Two green lamps on a circuit board tell the operator of a robot tool that it has power and is talking to the robot. They sit behind a black plastic cover, and each needs a window.

What is given:
- The cover's skin is 2.2 mm thick, and a ledge may stand behind it.
- Measured from the centre of the cover's main socket, the lamps lie about 12 mm to the left and right, some 5 mm behind the skin.
- A raised ring round the socket has a radius of 9 mm.
- The outside stays flush, so that chips and coolant do not collect.
- Coolant spray must not get in (IP65).
- The light should be visible from a few metres.

600 pieces a year, with no money for a mould.

A lamp 5 mm behind the skin lights only a small patch, so the window can be small: 4 mm wide and 7.3 mm high. It is cut from 2 mm green acrylic sheet, which needs no mould. The colour hides the board and lets the green light through.

At 2 mm it lies flush in the 2.2 mm skin and rests on a ledge behind, where glue seals it all round.

The outline is a D. Its straight side faces the socket, so the window keeps nearly its full height close to the raised ring. The two corners there are rounded by 1 mm, which keeps sharp corners out of the plastic cover. The shape is the same top and bottom, so one piece, turned half round, serves left and right.

The part in build123d (millimetres):

```python
"""Status window."""

from build123d import *

WINDOW_W = 4
WINDOW_H = 7.5  # the D's circle; its rounded corners leave a height of 7.3
WINDOW_T = 2


def window_outline(grown=0):
    """A D with its straight side on x = 0."""
    with BuildSketch() as window:
        with Locations((WINDOW_W - WINDOW_H / 2, 0)):
            Circle(WINDOW_H / 2 + grown)
        with Locations((-grown, 0)):
            Rectangle(WINDOW_H, 2 * WINDOW_H, align=(Align.MIN, Align.CENTER), mode=Mode.INTERSECT)
        fillet(window.vertices().group_by(Axis.X)[0], 1 + grown)
    return window.sketch


with BuildPart() as window:
    extrude(window_outline(), WINDOW_T)

result = window.part
```
